- Stands between a linear carriage and the angle bracket of a gantry's beam.
- Datum: carriage's middle, x across and y along its travel.
- Below: six M6 threads, 13 deep, at x ±32.5, y 0 and ±37.5. Centring sleeves of 8 mm, round two diagonal corner screws, stand 1.9 mm out.
- Above: the bracket covers x ±39, y −32 to 33, lying flat. Its M6 screws are at x ±18, y −8 and 14; its 4 mm dowels stand out 5 mm at x ±34, y 18.
- Worst load: 650 N upward, with 150 N m that tips it about x.
- The beam must stay square to the carriage after a repair.
- 300 a year.

The bracket's screws don't match the carriage's threads, and the bracket covers the two middle ones. So the foot is screwed down first and its heads must disappear. At 15 mm thick, a counterbore 7 mm deep hides the 6 mm heads and leaves 8 mm under them. M6 × 20 screws then reach 12 mm into the carriage.

The plate is 78 × 88 mm, milled from 6061-T6 and painted. The seats, the threads and both bolted faces are masked, as a coat of paint is thicker than the play round sleeves and dowels. Tipping by 150 N m over screw rows 75 mm apart pulls the two end screws with 1,000 N each, and the lift adds about 110 N; that is little for M6.

The bracket's four M6 threads run through the full 15 mm, ample in aluminium.

Squareness comes from fits, not from the screws. Two 8.02 mm seats underneath take the sleeves. On top, one dowel has a round hole and the other a slot that points at it, so small errors in their distance don't jam.

CAD program (build123d, mm):

```python
"""Beam foot."""

from build123d import *

CLEAR = {2: 2.4, 3: 3.4, 4: 4.5, 5: 5.5, 6: 6.6}
CBORE = {3: 6, 4: 7.5, 5: 9.5, 6: 11}
DOWEL_L = 12
DOWEL_IN = 7
DOWEL_SLIP = 4.02
DOWEL_SEAT, DOWEL_SLOT = DOWEL_L - DOWEL_IN + 1, 6  # one dowel of the pair stands in a slot
SLEEVE_SEAT_D = 8.02
SLEEVE_SEAT = 2.1
LEAD_IN, SMALL_EDGE = 0.5, 0.3
CORNER = 1
PAD_X = 32.5
PAD_PITCH = 37.5
PADS = [(x, y) for x in (-PAD_X, PAD_X) for y in (-PAD_PITCH, 0, PAD_PITCH)]
SLEEVES = [PADS[0], PADS[-1]]
FOOT_W, FOOT_L, FOOT_T, FOOT_GRIP = 78, 88, 15, 8
BEAM_T = 10
BEAM_AHEAD = 42
KNEE_DOWN = [(x, y) for x in (-18, 18) for y in (24, 46)]
KNEE_DOWELS = [(x, 50, 0) for x in (-34, 34)]
UP = (0, 0, 1)
DOWN = (0, 0, -1)
RIGHT = (1, 0, 0)
BACK = (0, 1, 0)
BELOW = (Align.CENTER, Align.CENTER, Align.MAX)
CUT = Mode.SUBTRACT


def at(point, axis=UP):
    """A place whose z points along axis."""
    return Location(Plane(origin=point, x_dir=BACK if axis[0] else RIGHT, z_dir=axis))


def about(width, middle=0):
    return middle - width / 2, middle + width / 2


def plate(xs, ys, zs, r=0, taper=0, mode=Mode.ADD):
    """A rectangle extruded upward, with round corners or draft."""
    with BuildSketch(Plane.XY.offset(zs[0])) as outline:
        with Locations((sum(xs) / 2, sum(ys) / 2)):
            Rectangle(abs(xs[1] - xs[0]), abs(ys[1] - ys[0]))
        if r:
            fillet(outline.vertices(), r)
    extrude(outline.sketch, amount=zs[1] - zs[0], taper=taper, mode=mode)


def holes(points, face, d, depth, lead_in=0):
    """Holes into a face that looks along face."""
    with Locations(*[at(p, face) for p in points]):
        Cylinder(d / 2, depth, align=BELOW, mode=CUT)
        if lead_in:
            Cone(d / 2, d / 2 + lead_in, lead_in, align=BELOW, mode=CUT)


def counterbored(points, face, size, thickness, grip):
    holes(points, face, CBORE[size], thickness - grip)
    holes(points, face, CLEAR[size], thickness)


def dowel_slot(mouth, face, along, depth):
    with BuildSketch(Plane(mouth, along, face)) as outline:
        SlotOverall(DOWEL_SLOT, DOWEL_SLIP)
    extrude(outline.sketch, amount=-depth, mode=CUT)


def dowel_seats(hole, slot):
    """In a top face: a reamed hole, and a slot that points at it."""
    holes([hole], UP, DOWEL_SLIP, DOWEL_SEAT, LEAD_IN)
    dowel_slot(slot, UP, Vector(hole) - Vector(slot), DOWEL_SEAT)


def sleeve_seats(points, face):
    holes(points, face, SLEEVE_SEAT_D, SLEEVE_SEAT, SMALL_EDGE)


FOOT_TAPS = [(x, BEAM_T - BEAM_AHEAD + y) for x, y in KNEE_DOWN]
FOOT_DOWELS = [(x, BEAM_T - BEAM_AHEAD + y, FOOT_T) for x, y, _ in KNEE_DOWELS]

with BuildPart() as part:
    plate(about(FOOT_W), about(FOOT_L), (0, FOOT_T), CORNER)
    counterbored([(x, y, FOOT_T) for x, y in PADS], UP, 6, FOOT_T, FOOT_GRIP)
    holes([(x, y, FOOT_T) for x, y in FOOT_TAPS], UP, 6, FOOT_T)
    dowel_seats(*FOOT_DOWELS)
    sleeve_seats([(x, y, 0) for x, y in SLEEVES], DOWN)

result = part.part
```
